- Reverses a motion inside an indexing head: a plunger pushed rearward must draw a locking pin forward.
- Datum: the floor of a 16 mm round well in the body, with a vertical axis.
- Racks: one on each 10 mm rod, module 0.8, 20°. The rods run on opposite sides of the well, axes 22 mm apart and 5.6 mm above the floor; their pitch lines are 13.6 mm apart.
- Axle: fixed, 7.95 mm, on the well's axis. The lid above is 10.3 mm from the floor.
- Stroke: 4 mm, at most 4.5 mm, hundreds of times a shift.
- Load: 34 N from the pin's spring; 720 N on each rack if the pin sticks and the operator forces the lever.
- Backlash: about 0.1 mm at each rack.
- Yearly need: 1,500, running in way oil with traces of coolant.

With pitch lines 13.6 mm apart, module 0.8 gives 17 teeth, and a 4 mm stroke turns the pinion 34°. The odd number puts a tooth toward one rack when a gap faces the other, so the two racks are cut half a pitch apart.

The teeth are small for a forced lever. If one tooth takes 720 N at the pitch line, bending at its 1.16 mm root is 6 × 720 × 1.0 / (5.3 × 1.16²) = 600 MPa. Soft steel would yield, so the pinion is hobbed in 16MnCr5 and case hardened. The case is only 0.2 mm deep, which leaves a tough core in so thin a tooth.

It is 10 mm high. That covers the full width of the rack teeth and leaves 0.3 mm under the lid. The 8 mm bore runs on the axle with 0.05 mm of clearance and leaves a 1.8 mm rim under the teeth. Each tooth is thinned by 0.1 mm for backlash.

The model, in CadQuery:

```python
"""Pinion."""

from math import acos, cos, pi, radians, sin, tan
import cadquery as cq

MODULE = 0.8
TEETH = 17
BACKLASH = 0.1
PINION_L = 10
PITCH = pi * MODULE
PITCH_R = MODULE * TEETH / 2
AXLE_D = 8

base, root, tip = PITCH_R * cos(radians(20)), PITCH_R - 1.25 * MODULE, PITCH_R + MODULE


def flank(r, side):
    angle = acos(min(base / r, 1))
    half = (PITCH / 2 - BACKLASH) / 2 / PITCH_R + tan(radians(20)) - radians(20) - tan(angle) + angle
    return r * cos(half), side * r * sin(half)


radii = [base + (tip - base) * k / 4 for k in range(5)]

tooth = (
    cq.Workplane("XY")
    .lineTo(*flank(base, -1))
    .spline([flank(r, -1) for r in radii[1:]], includeCurrent=True)
    .threePointArc((tip, 0), flank(tip, 1))
    .spline([flank(r, 1) for r in radii[-2::-1]], includeCurrent=True)
    .close()
    .extrude(PINION_L)
)

pinion = cq.Workplane("XY").circle(root).extrude(PINION_L)
for i in range(TEETH):
    pinion = pinion.union(tooth.rotate((0, 0, 0), (0, 0, 1), 360 / TEETH * i))
pinion = pinion.faces(">Z").workplane(origin=(0, 0, PINION_L)).hole(AXLE_D)

result = pinion
```
